A thin slit sleeve, 16.97 mm outside and 11 mm long, has to be squeezed onto a 14 mm motor shaft so that friction carries 4 N m. The piece that does this turns with the shaft at 3,000 rpm, and up to 5,000 for short times, inside a bore of 35.5 mm. Take its middle plane and axis as datum. A step on the sleeve lies 5.5 mm to one side and the motor's spigot 8 mm to the other. The only access is an 8 mm hole in that plane, with its line 11.8 mm from the axis, through which any fastener added later and its hex key must pass. When loose, the piece must stay on the sleeve, which has a 3.2 mm hole in the middle plane for that purpose. Nothing may touch the motor shaft but the sleeve. Plan for 6,000 a year.

A ring with one slit and one M4 screw needs a single point of access. At 4.3 N m the screw pulls about 5.4 kN. Counting that force on two sides with friction of 0.1 gives 2 x 0.1 x 5,400 x 7 mm = 7.5 N m, still to be tested.

The collar is turned in 42CrMo4, then milled, drilled, tapped and slit. It is 32 mm outside, 17 mm inside and 11 mm wide, as long as the sleeve. The screw lies 11.8 mm off the axis, in line with the access hole. The pocket for its head leaves only about 0.8 mm to the bore.

A flat opposite, 13.4 mm from the axis, balances the pocket. It also holds an M3 thread: a 6 mm keeper screw ends there at 7.4 mm radius, inside the sleeve's hole and 0.4 mm short of the shaft.

The model, in CadQuery:

```python
"""Clamp collar. Origin at its middle; the slit is at +y and the screw runs along x."""

import cadquery as cq

M3 = (3, 0.5)
M4 = (4, 0.7)
BREAK = 0.3
COLLAR_D, COLLAR_BORE, COLLAR_W, COLLAR_SLIT, COLLAR_FLAT, FLAT_TURN = 32, 17, 11, 1.5, 13.4, 15
CLAMP_OFF = 11.8
CLAMP_SEAT = 4.5
CLAMP_POCKET = 7.3
CLAMP_CLEAR = 4.5

half = COLLAR_W / 2
collar = (
    cq.Workplane("XY", origin=(0, 0, -half))
    .circle(COLLAR_D / 2)
    .circle(COLLAR_BORE / 2)
    .extrude(COLLAR_W)
    .edges("%CIRCLE")
    .chamfer(BREAK)
)

slit = cq.Workplane("XY").box(COLLAR_SLIT, COLLAR_D, COLLAR_W, centered=(True, False, True))
flat = (
    cq.Workplane("XY")
    .box(COLLAR_D, COLLAR_D, COLLAR_W)
    .translate((0, -COLLAR_FLAT - COLLAR_D / 2, 0))
    .rotate((0, 0, 0), (0, 0, 1), -FLAT_TURN)
)  # balances the screw's pocket
collar = collar.cut(slit).cut(flat)

pocket = (
    cq.Workplane("YZ", origin=(CLAMP_SEAT, 0, 0))
    .center(COLLAR_D / 2, 0)
    .slot2D(2 * (COLLAR_D / 2 - CLAMP_OFF) + CLAMP_POCKET, CLAMP_POCKET)
    .extrude(COLLAR_D / 2)
)
clearance = cq.Workplane("YZ", origin=(0, CLAMP_OFF, 0)).circle(CLAMP_CLEAR / 2).extrude(COLLAR_D / 2)
thread = cq.Workplane("YZ", origin=(0, CLAMP_OFF, 0)).circle(M4[0] / 2).extrude(-COLLAR_D / 2)
collar = collar.cut(pocket).cut(clearance).cut(thread)

keeper = (
    cq.Workplane("XZ")
    .circle(M3[0] / 2)
    .extrude(COLLAR_FLAT)
    .rotate((0, 0, 0), (0, 0, 1), -FLAT_TURN)
)  # for the keeper screw
collar = collar.cut(keeper)

result = collar
```
